- Plunger bar of a sealant gun: pushed forward by the trigger, drawn back by hand through 223.5 mm.
- Datum: the handle's front face, bar fully forward; x back, mm.
- Guides: hexagonal holes, 6.4 across flats, at x 0–7 and 46.5–58.5, flats up and down.
- Two hardened plates grip it by holes 6.15 between upper and lower flats, 7.1 wide. The rear plate reaches x 63.
- Plunger disc: 2 thick, 5.1 hole with a 90° countersink to 7, seated at x −223.5; held by an M5 nut 4.7 high. Nothing may pass x −232.
- Goes in from behind, through guides and plates.
- The rear end needs a finger hold, ending before x 115.
- Thrust 900 N at overload; a gripping plate adds a couple of 900 N × 12.5 mm.
- Damp, gritty sites. 300,000 a year.

The guides call for a hexagon, and 6 mm drawn bar slides in them without turning. Over 223.5 mm it buckles at about 3,200 N as a pinned column, well above the thrust.

The gripping couple matters more. If one section took it all, the stress would be 900 × 12.5 / 26 = 433 MPa. So the bar is C45, hardened and tempered, but kept softer than the plates so that their edges still bite.

The front 8.2 mm is turned down and threaded M5, and stops 0.3 mm short of the limit. A 90° cone joins thread and hexagon. It leads the bar through guides and plates, then seats and centres the disc.

The tail bends down by 60° from x = 64 mm, just behind the rear plate, with 17.5 mm of straight bar for the fingers. Its 9 mm centreline radius is one and a half times the bar, so it is bent soft, before hardening. Zinc plating resists the damp.

The part in FreeCAD (millimetres):

```python
"""Rod. Along x from the shoulder."""

from math import cos, radians, sin, sqrt

import FreeCAD as App
import Part
from FreeCAD import Vector

BAY = 232  # cup floor to frame
ROD_AF = 6
THREAD_D = 5
THREAD_LEN = 8.2
TIP_CHAMFER = 1.2
SEAT_D = 7  # the hexagon starts with a 90 degree cone, which leads it through plates and guides and seats the disc
TAIL_X, TAIL_R, TAIL_ANGLE, TAIL_LEN = 64, 9, 60, 17.5  # bend radius 1.5 x the bar
DISC_T = 2
DISC_DEPTH = 6.5
SHOULDER_X = -BAY + DISC_DEPTH + DISC_T

bend_x = TAIL_X - SHOULDER_X
corners = [
    Vector(-THREAD_LEN, ROD_AF / sqrt(3) * cos(radians(a)), ROD_AF / sqrt(3) * sin(radians(a)))
    for a in range(0, 361, 60)
]
corners[-1] = corners[0]
hexagon = Part.Face(Part.makePolygon(corners))
straight = hexagon.extrude(Vector(bend_x + THREAD_LEN, 0, 0))

center, axis = Vector(bend_x, 0, -TAIL_R), Vector(0, 1, 0)
bend_start = hexagon.translated(Vector(bend_x + THREAD_LEN, 0, 0))
bend = bend_start.revolve(center, axis, TAIL_ANGLE)
tail = bend_start.rotated(center, axis, TAIL_ANGLE).extrude(
    Vector(cos(radians(TAIL_ANGLE)), 0, -sin(radians(TAIL_ANGLE))) * TAIL_LEN
)
rod = straight.multiFuse([bend, tail])

# The turned tip: chamfer, thread and cone
radius = THREAD_D / 2
profile = Part.makePolygon(
    [
        Vector(-THREAD_LEN, radius - TIP_CHAMFER, 0),
        Vector(TIP_CHAMFER - THREAD_LEN, radius, 0),
        Vector(radius - SEAT_D / 2, radius, 0),
        Vector(0, SEAT_D / 2, 0),
        Vector(-THREAD_LEN, SEAT_D / 2, 0),
        Vector(-THREAD_LEN, radius - TIP_CHAMFER, 0),
    ]
)
tip = Part.Face(profile).revolve(Vector(0, 0, 0), Vector(1, 0, 0), 360)

result = rod.cut(tip)
Part.show(result)
```
